The turning head of a numbering stamp needs a body to hold its works between two fixed plates 57.4 mm apart. From the axle (x right, y up, z from mid-length) it turns on a 6.96 mm quill and holds, at each end, two 3 mm dowels at x ±5, y −8 that turn it; a 2.46 mm rod at −8, −15; and, at the negative end only, a 2 mm pin at −9, −9 pulled by a spring of 140 N·mm. Six coil springs, 2.5 mm across, 4.5 mm long and 6.5 mm apart from z 16.9, push along +x at y −20 on tails at x −9.8; a spring strip needs two M2 screws at y −20, z 13.65 and −12.35; a swinging frame must stop against an edge at y −16.5, x −13.5 to −15.5; and the works fill z ±26.1. It needs 500 a year, lightly oiled.

One strip of 2 mm S355 sheet makes a back and two cheeks. It is laser cut, bent with a 2 mm inside radius and then reamed in line, so both ends share one axis. The outside length of 56.8 mm leaves 0.3 mm to each plate, and inside there is 0.3 mm beside the works.

The back is 7 mm wide, from y −16.5 to −23.5, so its upper edge is the swinging frame's stop. Six cups, 2.7 mm across and 0.8 mm deep, keep the coil springs in place and leave 1.2 mm of metal behind them.

The dowel holes are 2.97 mm and the pin's hole 1.98 mm, both for a press fit. At 8 mm from the axle the spring's torque puts 140 / 8 = 17.5 N on the dowels, and the cheeks leave at least 1.6 mm of metal round them. The rod's hole ends about 2 mm short of the bend, near enough for bending to pull it out of round, so it is cut undersize and reamed to size only after the bend.

CAD program (CadQuery, mm):

```python
"""Carrier."""

import cadquery as cq

GRIP = 0.03  # a hole for a hardened dowel is reamed so much under
CLEAR = 0.3  # gap beside a bent cheek
ROUND = 1.5  # corners of plates and cheeks
M2 = 2
FRAME_L = 70
WALL = 3.5
INNER_L = FRAME_L - 2 * WALL
PIN_D = 3
PIN_X = 5
PIN_ARM = 8
PINS = [(x, -PIN_ARM) for x in (-PIN_X, PIN_X)]
PLATE_T = 2.8
NUMBER = (9, 0, 9, 1, 0, 0)  # as set, units first
WHEEL_W = 3.2
NAVE_L = 1.9
STAR_T = 1.4
PITCH = WHEEL_W + STAR_T + NAVE_L
STACK = PITCH * len(NUMBER) / 2
WHEEL_Z = [STACK - NAVE_L - k * PITCH for k in range(len(NUMBER))]
STAR_Z = [z - STAR_T / 2 for z in WHEEL_Z]
CARRIER_T, CARRIER_OUT = 2, INNER_L / 2 - PLATE_T - CLEAR
BACK_X, BACK_TOP, BACK_W = -15.5, -16.5, 7
BACK_Y, CARRIER_FLAT = BACK_TOP - BACK_W / 2, BACK_X + 2 * CARRIER_T  # its middle, and where the bend ends
CARRIER_CHEEK = [(CARRIER_FLAT, BACK_TOP - BACK_W), (-8, BACK_TOP - BACK_W), (9, -10.5), (9, -3), (4, 6.5), (-4, 6.5),
                 (CARRIER_FLAT, -6)]
QUILL_D = 7
CARRIER_ANCHOR = (-9, -9)
ANCHOR_HOLE = 1.98  # reamed, so that the spring's 2 mm pin is a press fit
ROD_D = 2.5
DETENT_ROD = (-8, -15)
CUP_D = 2.7
CUP_H = 0.8
CUP_X = BACK_X + CARRIER_T - CUP_H
CLICK_SCREWS = [(BACK_Y, STAR_Z[k] - PITCH / 2) for k in (0, 4)]
CUPS = [(BACK_Y, z) for z in STAR_Z]


def block(inset, radius):
    """A block as wide as the back, inset from the carrier's outside, with its two back edges rounded."""
    return (
        cq.Workplane("XY", origin=(BACK_X + inset, BACK_Y, 0))
        .box(CARRIER_FLAT + 1 - BACK_X - inset, BACK_W, 2 * (CARRIER_OUT - inset), centered=(False, True, True))
        .edges("|Y and <X")
        .fillet(radius)
    )


# the back with its two bends
back = block(0, 2 * CARRIER_T).cut(block(CARRIER_T, CARRIER_T))

# the cheeks, sharp only where they meet the bends
cheeks = (
    cq.Workplane("XY", origin=(0, 0, CARRIER_OUT))
    .polyline(CARRIER_CHEEK)
    .close()
    .extrude(-CARRIER_T)
    .edges("|Z and (not <(1,1,0))")
    .fillet(ROUND)
    .mirror("XY", union=True)
)

# quill, pins and detent rod go through both cheeks, the spring's pin through the one at negative z
bores = (
    cq.Workplane("XY")
    .circle(QUILL_D / 2)
    .extrude(CARRIER_OUT, both=True)
    .pushPoints(PINS)
    .circle((PIN_D - GRIP) / 2)
    .extrude(CARRIER_OUT, both=True)
    .pushPoints([DETENT_ROD])
    .circle(ROD_D / 2)
    .extrude(CARRIER_OUT, both=True)
    .pushPoints([CARRIER_ANCHOR])
    .circle(ANCHOR_HOLE / 2)
    .extrude(-CARRIER_OUT)
)
cups = cq.Workplane("YZ", origin=(CUP_X, 0, 0)).pushPoints(CUPS).circle(CUP_D / 2).extrude(CUP_H)
screws = cq.Workplane("YZ", origin=(BACK_X, 0, 0)).pushPoints(CLICK_SCREWS).circle(M2 / 2).extrude(CARRIER_T)

result = back.union(cheeks).cut(bores).cut(cups).cut(screws)
```
